Between two pods, this U-shaped yoke holds a drone's camera head, 36 mm wide and sweeping 26 mm back, and turns it in roll. From the crossing of both axes (x right as seen from the front, z forward), the arm behind has its face at z −37.7, a Ø23.2 cup about the roll axis and, beyond the cup, sides at x ±6.1, which must stop roll at 53°; a Ø18.4 magnet ring ends at z −33.3 and a Ø18.6 shaft flange lands at z −30.8 with three M1.6 screws on radius 7.75, while the head's Ø23 bosses end at x ±22.2, and a Ø15.2 stator spigot (left) and Ø12 idler spigot (right) have flanges landing at x ±25.4, each with three M1.6 screws on radius 8.8, plus a Ø1 pin left on that radius and a Ø2.5 stop pin right on radius 8.7. Three covered cables run from roll shaft to pods, Ø3 screw heads on radius 7.75 must pass the right pod, loads are 25 N at the datum and 1 N m per stop, and 4,000 are made yearly.

I die-cast the yoke in A380, with four slides for the roll seat, the pods and the cable channels. Its arms are 9.2 mm wide with 1.15 mm side walls.

The arms' inner faces at x ±21.8 leave 3.8 mm beside the head, and the front face at z −27.4 leaves 1.4 mm behind its sweep. The pods are Ø23 like the head's bosses. Their inner faces are milled at x ±22.6 for a 0.4 mm running gap.

Channels open to the front and outside, so cables are laid in before covers close them. A drilled Ø3 way, leaning 21°, leads from each channel into its pod.

Two tabs beside the roll seat stop the yoke. Their corners are bevelled to lie flat on the arm at 53°. The stop pin's hole is 0.02 mm under size for a press fit, since the pin takes 1000 / 8.7 = 115 N. Three Ø4 holes in the right pod let the screw heads through.

CAD program (FreeCAD, mm):

```python
"""Yoke."""

import math
import FreeCAD as App
import Part
from FreeCAD import Vector

DRAFT = 1.5
STOCK = 0.3  # on cast faces that are machined
LEAD_IN = 0.3
SLIP = 0.02  # the stop pin's hole is this much under size, for a press fit
COVER_T = 1.1
SEAT_PLAY = 0.2  # across a pod's bonded end cap
M16 = 1.6
M16_CORE = 1.25
SINK_DEPTH = 1.3
PIN_D = 1
GAP = 0.4
ROTOR_D = 18.4
SEAT_WALL, SEAT_POCKET_ARC, SEAT_POCKET_FLOOR = 1.15, 56, -3.4  # the magnet ring is held by four lands
ROTOR_FLOOR, HUB_SEAT, FLOOR_BORE = -4.4, -6.9, 12.2  # the floor of the turning link; the front bearing reaches through it
HUB_D, HUB_T, HUB_SCREW_R = 18.6, 1, 7.75  # the shaft's flange, piloted by its rim
WEB_WINDOW_R, WINDOW_CUTTER, WEB_WINDOW_ARC = 6.2, 4, 40  # lightening, between the screws
WEB_T, PILOT_D, SEAT_D, STATOR_SCREW_R, STATOR_PIN_TURN = 2.8, 15.2, 20.7, 8.8, 15
HUB_BACK = HUB_SEAT - HUB_T
ARM_WALL = 1.3
ROLL_Z = -37.7
ROLL_D = 23.2
CAP_D, CAP_T = 21.3, 0.5
YOKE_W, YOKE_WALL, YOKE_EDGE = 9.2, 1.15, 0.5
YOKE_FRONT, YOKE_BACK = -27.4, -33.9
YOKE_INNER_X, YOKE_INNER_KNEE, YOKE_INNER_CORNER = 21.8, -18, 16.8
YOKE_OUTER_X, YOKE_OUTER_KNEE, YOKE_OUTER_CORNER, YOKE_BEND_R = 29.2, -19.8, 21.1, 5
POD_D, POD_INNER, POD_OUTER, POD_EDGE = 23, 22.6, 31, 0.8
TAB_X, TAB_W, TAB_END, TAB_R = (12.1, 13.8), 4.4, -38.7, 0.7
TAB_BEVEL, ROLL_STOP = 0.7, 53  # the tabs' bevels lie flat on the arm at this angle
COVER_R = 10.5
COVER_LEDGE = 0.6
CHANNEL_END = 21.4
YOKE_SCREW_X = 14.3
ROLL_HUB_TURN = -30
SIDE_COVER_Z, SIDE_LEDGE = (-31.6, -11.7), 0.5
TUNNEL_D, TUNNEL_AT, TUNNEL_LEAN, TUNNEL_L = 3, (27.5, -9), 21, 20  # cable way from each pod into the arm
BREAKOUT_Z, BREAKOUT_W, BREAKOUT_DEPTH = (-21.1, -25.3), 4, 1.8  # a slot takes off the feather edges where it opens into the channel
SCREW_BOSS_D, COVER_THREAD = 3.6, 2.6
IDLER_PILOT_D = 12
POD_ACCESS_D, POD_ACCESS_TURN = 4, 45  # the head is turned to this angle for the pitch shaft's screws
STOP_PIN_D = 2.5
STOP_PIN_R = 8.7
STOP_PIN_TURN = -30


def frame(origin, x_dir, z_dir):
    x, z = Vector(*x_dir), Vector(*z_dir)
    return App.Placement(Vector(*origin), App.Rotation(x, z.cross(x), z, "ZXY"))


XZ = frame((0, 0, 0), (1, 0, 0), (0, -1, 0))
ROLL = frame((0, 0, ROLL_Z), (0, -1, 0), (0, 0, -1))
PITCH = frame((-POD_INNER, 0, 0), (0, 0, 1), (-1, 0, 0))
IDLER = frame((POD_INNER, 0, 0), (0, 0, 1), (1, 0, 0))
ROLL_HUB = ROLL * App.Placement(Vector(0, 0, 0), App.Rotation(Vector(0, 0, 1), ROLL_HUB_TURN))
ROLL_OUTSIDE = ROLL_Z - YOKE_FRONT
POD_DEPTH = POD_OUTER - POD_INNER


def polar(r, angle):
    return r * math.cos(math.radians(angle)), r * math.sin(math.radians(angle))


def spot(r, angle):
    return Vector(*polar(r, angle), 0)


def circle_of(r, count=3, start=0):
    return [polar(r, start + k * 360 / count) for k in range(count)]


def mirrored(half):
    return half + [(-x, y, r) for x, y, r in reversed(half)]


def lean(length, angle=DRAFT):
    return length * math.tan(math.radians(angle))


STATOR_SCREWS, HUB_SCREWS = circle_of(STATOR_SCREW_R), circle_of(HUB_SCREW_R)
BETWEEN_SCREWS = (60, 180, 300)
STATOR_PIN_AT, STOP_PIN_AT = polar(STATOR_SCREW_R, STATOR_PIN_TURN), polar(STOP_PIN_R, STOP_PIN_TURN)
YOKE_SCREWS = [(0, -YOKE_SCREW_X), (0, YOKE_SCREW_X)]


def line(start, end):
    return Part.LineSegment(start, end).toShape()


def arc(start, middle, end):
    return Part.Arc(start, middle, end).toShape()


def rectangle(width, height, r, x=0, y=0):
    """The (x, y, radius) corners of a rounded rectangle about a centre."""
    w, h = width / 2, height / 2
    return [(x - w, y - h, r), (x + w, y - h, r), (x + w, y + h, r), (x - w, y + h, r)]


def outline(corners, z=0):
    """A closed wire with (x, y, radius) corners, at height z."""
    points = [Vector(x, y, z) for x, y, r in corners]
    bends = []
    for k, corner in enumerate(points):
        r = corners[k][2]
        back = (points[k - 1] - corner).normalize()
        ahead = (points[(k + 1) % len(points)] - corner).normalize()
        half = back.getAngle(ahead) / 2
        reach = r / math.tan(half)
        middle = corner + (back + ahead).normalize() * (r / math.sin(half) - r)
        bends.append((corner + back * reach, middle, corner + ahead * reach))
    edges = []
    for k, bend in enumerate(bends):
        start = bends[k - 1][2]
        if start.distanceToPoint(bend[0]) > 1e-6:
            edges.append(line(start, bend[0]))
        if corners[k][2] > 0:
            edges.append(arc(*bend))
    return Part.Wire(edges)


def inset(corners, amount):
    """Counterclockwise corners with each side moved inward."""
    points = [Vector(x, y, 0) for x, y, r in corners]
    up = Vector(0, 0, 1)
    moved = []
    for k, corner in enumerate(points):
        r = corners[k][2]
        n1 = up.cross((corner - points[k - 1]).normalize())
        n2 = up.cross((points[(k + 1) % len(points)] - corner).normalize())
        p = corner + (n1 + n2) * (amount / (1 + n1.dot(n2)))
        if r > 0:
            r += -amount if n1.cross(n2).z > 0 else amount
        moved.append((p.x, p.y, r))
    return moved


def prism(corners, start, end, plane=App.Placement()):
    face = Part.Face(outline(corners, start))
    return face.extrude(Vector(0, 0, end - start)).transformed(plane.toMatrix())


def drafted(corners, length, draft, plane):
    """A prism from the plane, which narrows along its length."""
    far = outline(inset(corners, lean(abs(length), draft)), length)
    return Part.makeLoft([outline(corners), far], True, True).transformed(plane.toMatrix())


def turn(profile, plane=App.Placement(), at=((0, 0),)):
    """Revolves (radius, z) corners about the plane's normal, through each point of at."""
    points = [Vector(r, 0, z) for r, z in profile]
    face = Part.Face(Part.makePolygon(points + points[:1]))
    solid = face.revolve(Vector(0, 0, 0), Vector(0, 0, 1), 360)
    return [solid.translated(Vector(x, y, 0)).transformed(plane.toMatrix()) for x, y in at]


def drum(d, start, end, plane=App.Placement(), at=((0, 0),), draft=0):
    """A round boss or hole from start to end, which narrows toward end by its draft."""
    return turn([(0, start), (d / 2, start), (d / 2 - lean(abs(end - start), draft), end), (0, end)], plane, at)


def blind_thread(d, core, mouth, end, plane=App.Placement(), at=((0, 0),)):
    """A tapped hole from mouth to end, drilled a little deeper."""
    way = math.copysign(1, end - mouth)
    floor = end + way * thread_runout(d, core)
    return turn([(0, mouth), (d / 2, mouth), (d / 2, end), (core / 2, end), (core / 2, floor), (0, floor + way * lean(core / 2, 20))], plane, at)


def thread_runout(d, core):
    return round(1.6 * (d - core), 1)


def arc_slot(r, length, width, angle):
    """The face of a curved slot about the origin."""
    first, last = angle - length / 2, angle + length / 2
    inner, outer = r - width / 2, r + width / 2
    return Part.Face(Part.Wire([
        arc(spot(outer, first), spot(outer, angle), spot(outer, last)),
        arc(spot(outer, last), spot(r, last) + spot(width / 2, last + 90), spot(inner, last)),
        arc(spot(inner, last), spot(inner, angle), spot(inner, first)),
        arc(spot(inner, first), spot(r, first) + spot(width / 2, first - 90), spot(outer, first)),
    ]))


def stator_seat(plane, depth, capped=True, pilot_d=PILOT_D, pin=(PIN_D, STATOR_PIN_AT)):
    """Pilot bore, clocking pin's hole and tapped web for a stator carrier or the idler, and the recess for the end cap."""
    pilot, seat = pilot_d / 2, SEAT_D / 2
    tools = turn([(0, -GAP), (pilot, -GAP), (pilot, WEB_T - LEAD_IN), (pilot + LEAD_IN, WEB_T), (seat, WEB_T), (seat, depth), (0, depth)], plane)
    if capped:
        tools += drum(CAP_D + SEAT_PLAY, depth - CAP_T, depth, plane)
    tools += drum(M16, -GAP, WEB_T, plane, STATOR_SCREWS)
    tools += drum(pin[0], -GAP, WEB_T, plane, [pin[1]])
    return tools


def web_windows(plane):
    tools = []
    for angle in BETWEEN_SCREWS:
        slot = arc_slot(WEB_WINDOW_R + WINDOW_CUTTER / 2, WEB_WINDOW_ARC, WINDOW_CUTTER, angle)
        window = slot.extrude(Vector(0, 0, GAP + WEB_T)).translated(Vector(0, 0, -GAP))
        tools.append(window.transformed(plane.toMatrix()))
    return tools


def seat_pocket(r, angle, shrink, z):
    """The outline of a sector with rounded corners, all moved inward by shrink."""
    corner, half = 0.8, SEAT_POCKET_ARC / 2
    bend, out = corner - shrink, half + 90
    side = half - math.degrees(math.asin(corner / (r - corner)))
    root = spot(corner / math.sin(math.radians(half)), angle)
    right, left = spot(r - corner, angle - side), spot(r - corner, angle + side)
    to_right, to_left = spot(bend, angle - out), spot(bend, angle + out)
    rim = r - shrink
    wire = Part.Wire([
        arc(root + to_left, root + spot(bend, angle + 180), root + to_right),
        line(root + to_right, right + to_right),
        arc(right + to_right, right + spot(bend, angle - (out + side) / 2), spot(rim, angle - side)),
        arc(spot(rim, angle - side), spot(rim, angle), spot(rim, angle + side)),
        arc(spot(rim, angle + side), left + spot(bend, angle + (out + side) / 2), left + to_left),
        line(left + to_left, root + to_left),
    ])
    return wire.translated(Vector(0, 0, z))


def cored_rotor_seat(plane, outside_d):
    tools = []
    r = outside_d / 2 - SEAT_WALL
    for k in range(4):
        mouth = seat_pocket(r, 45 + 90 * k, 0, -GAP)
        floor = seat_pocket(r, 45 + 90 * k, lean(-GAP - SEAT_POCKET_FLOOR, 3), SEAT_POCKET_FLOOR)
        tools.append(Part.makeLoft([mouth, floor], True, True).transformed(plane.toMatrix()))
    return tools


def rotor_seat(plane):
    """Bore for the magnet ring, and the floor's bore and tapped holes for the shaft."""
    ring = ROTOR_D / 2
    tools = turn([(0, -GAP), (ring + LEAD_IN, -GAP), (ring, -GAP - LEAD_IN), (ring, ROTOR_FLOOR), (0, ROTOR_FLOOR)], plane)
    tools += drum(FLOOR_BORE, ROTOR_FLOOR, HUB_BACK, plane)
    tools += drum(M16, ROTOR_FLOOR, HUB_BACK, plane, HUB_SCREWS)
    return tools


def hub_seat(plane, outside):
    """The cover's rebate, room for screw heads and cables, and the pilot for the shaft's flange."""
    room, pilot, ledge = COVER_R - COVER_LEDGE, HUB_D / 2, outside + COVER_T
    return turn([(0, outside), (COVER_R, outside), (COVER_R, ledge), (room, ledge), (room, HUB_BACK), (pilot, HUB_BACK), (pilot, HUB_SEAT), (0, HUB_SEAT)], plane)


def drafted_bar(corners, width, edge):
    """An outline thickened to both sides of the parting, with draft and rounded edges."""
    side = inset(corners, lean(width / 2))
    bar = Part.makeLoft([outline(side, -width / 2), outline(corners), outline(side, width / 2)], True, True)
    bar = bar.makeFillet(edge, [e for e in bar.Edges if abs(e.CenterOfMass.z) > width / 2 - 0.01])
    return bar.transformed(XZ.toMatrix())


YOKE_CHANNEL = YOKE_W / 2 - YOKE_WALL
YOKE_BOSS = ROLL_OUTSIDE + SINK_DEPTH + COVER_T
POD_CLEAR_Z = -POD_D / 2 - GAP
POD_ACCESS = circle_of(HUB_SCREW_R, start=POD_ACCESS_TURN)
TUNNELS = [frame((side * TUNNEL_AT[0], 0, TUNNEL_AT[1]), (0, 1, 0), (-side * polar(1, TUNNEL_LEAN)[1], 0, -polar(1, TUNNEL_LEAN)[0])) for side in (-1, 1)]


def side_window(margin, floor_x=YOKE_OUTER_CORNER - COVER_T, draft=0):
    """The window in the outer face of the right arm, as a bar along x."""
    corners = rectangle(2 * (YOKE_CHANNEL - margin), SIDE_COVER_Z[1] - SIDE_COVER_Z[0] - 2 * margin, 1.2 - margin, y=sum(SIDE_COVER_Z) / 2)
    return drafted(corners, floor_x - YOKE_OUTER_X - 1, draft, frame((YOKE_OUTER_X + 1, 0, 0), (0, 1, 0), (1, 0, 0)))


def both_sides(shape):
    """A shape of the right side, and the same turned to the left side."""
    return [shape, shape.rotated(Vector(0, 0, 0), Vector(0, 0, 1), 180)]


def cut_all(shape, tools):
    for tool in tools:
        shape = shape.cut(tool)
    return shape


def yoke_casting():
    top = -POD_D / 2 + 3
    outside = [(YOKE_OUTER_CORNER, YOKE_BACK, YOKE_BEND_R), (YOKE_OUTER_X, YOKE_OUTER_KNEE, YOKE_BEND_R), (YOKE_OUTER_X, top, 0)]
    inside = [(YOKE_INNER_X, top, 0), (YOKE_INNER_X, YOKE_INNER_KNEE, 0.8), (YOKE_INNER_CORNER, YOKE_FRONT, 0.8)]
    bar = drafted_bar(mirrored(outside + inside), YOKE_W, YOKE_EDGE)

    # each arm is cored from outside, with a ledge for its cover
    rebate = side_window(0, draft=0.5).cut(prism(inset(mirrored(outside), COVER_T), -YOKE_W, YOKE_W, XZ))
    opening = side_window(SIDE_LEDGE, YOKE_INNER_X + YOKE_WALL, 2)
    right_half = Part.makeBox(POD_OUTER, 2 * YOKE_W, -YOKE_BACK, Vector(0, -YOKE_W, YOKE_BACK - 1))
    right, left = both_sides(cut_all(bar, [rebate, opening]).common(right_half))
    yoke = right.fuse(left).removeSplitter()

    bosses = drum(ROLL_D, ROLL_OUTSIDE, -GAP, ROLL)
    pod = Part.makeCylinder(POD_D / 2, POD_DEPTH + GAP, Vector(0, 0, -GAP))
    pod = pod.makeFillet(POD_EDGE, [e for e in pod.Edges if e.CenterOfMass.z > POD_DEPTH - 0.01])
    bosses += [pod.transformed(plane.toMatrix()) for plane in (PITCH, IDLER)]
    for boss in bosses:
        yoke = yoke.fuse(boss)
    yoke = yoke.removeSplitter()

    # roll stops, which meet the sides of the yaw arm
    stop_x, stop_z = ROLL_D / 2 - 1, ROLL_Z + GAP
    stop = Part.makeBox(TAB_X[1] - stop_x, TAB_W, YOKE_BACK + 1 - stop_z, Vector(stop_x, -TAB_W / 2, stop_z))
    tip = [(TAB_X[0], TAB_W / 2 - TAB_BEVEL, 0), (TAB_X[0] + lean(TAB_BEVEL, ROLL_STOP), TAB_W / 2, 0), (TAB_X[1], TAB_W / 2, 0)]
    tab = prism([(x, -y, r) for x, y, r in tip] + tip[::-1], TAB_END, stop_z)
    tab = tab.makeFillet(TAB_R, [e for e in tab.Edges if abs(e.CenterOfMass.z - TAB_END) < 0.01 and e.CenterOfMass.x > TAB_X[1] - 0.01])
    for part in both_sides(stop.fuse(tab).removeSplitter()):
        yoke = yoke.fuse(part)
    yoke = yoke.removeSplitter()
    yoke = cut_all(yoke, cored_rotor_seat(ROLL, ROLL_D))

    # Cable channel, cored from the front
    rise = YOKE_INNER_KNEE + 1 - YOKE_FRONT
    mouth = rectangle(2 * CHANNEL_END, 2 * (YOKE_CHANNEL + lean(rise, 1)), 1)
    from_front = drafted(mouth, YOKE_BACK - YOKE_INNER_KNEE - 1, 1, App.Placement(Vector(0, 0, YOKE_INNER_KNEE + 1), App.Rotation()))
    floor, step = YOKE_BACK + ARM_WALL, ROLL_Z - HUB_SEAT + STOCK
    depth = mirrored([(YOKE_OUTER_X - 2.6, 0, 0), (YOKE_OUTER_X - 2.6, YOKE_OUTER_KNEE, 0), (YOKE_OUTER_CORNER - 2, floor, 0), (ROLL_D / 2 - 1.4, floor, 0), (ROLL_D / 2 - 1.6, step, 0)])
    yoke = yoke.cut(from_front.common(prism(depth, -YOKE_W, YOKE_W, XZ)))
    for boss in drum(SCREW_BOSS_D + 0.3, ROLL_Z - YOKE_BACK - ARM_WALL / 2, YOKE_BOSS, ROLL, YOKE_SCREWS, draft=2):
        yoke = yoke.fuse(boss)
    return yoke.removeSplitter()


yoke = yoke_casting()
# the pods' inner faces are milled
yoke = yoke.cut(Part.makeBox(2 * POD_INNER, 2 * POD_D, 2 * POD_D, Vector(-POD_INNER, -POD_D, POD_CLEAR_Z)))
yoke = cut_all(yoke, stator_seat(PITCH, POD_DEPTH))
yoke = cut_all(yoke, web_windows(PITCH))
yoke = cut_all(yoke, stator_seat(IDLER, POD_DEPTH, pilot_d=IDLER_PILOT_D, pin=(STOP_PIN_D - SLIP, STOP_PIN_AT)))
yoke = cut_all(yoke, drum(POD_ACCESS_D, -GAP, WEB_T, IDLER, POD_ACCESS))
yoke = cut_all(yoke, rotor_seat(ROLL_HUB))
yoke = cut_all(yoke, hub_seat(ROLL_HUB, ROLL_OUTSIDE))
yoke = cut_all(yoke, blind_thread(M16, M16_CORE, YOKE_BOSS, YOKE_BOSS + COVER_THREAD, ROLL, YOKE_SCREWS))
for tunnel in TUNNELS:
    yoke = cut_all(yoke, turn([(0, -2), (TUNNEL_D / 2, -2), (TUNNEL_D / 2, TUNNEL_L), (0, TUNNEL_L + lean(TUNNEL_D / 2, 31))], tunnel))
breakout = rectangle(BREAKOUT_Z[0] - BREAKOUT_Z[1] + BREAKOUT_W, BREAKOUT_W, BREAKOUT_W / 2, x=sum(BREAKOUT_Z) / 2)
for pod in (PITCH, IDLER):
    yoke = yoke.cut(prism(breakout, -BREAKOUT_DEPTH, POD_DEPTH - BREAKOUT_DEPTH, pod))

result = yoke.removeSplitter()
Part.show(result)
```
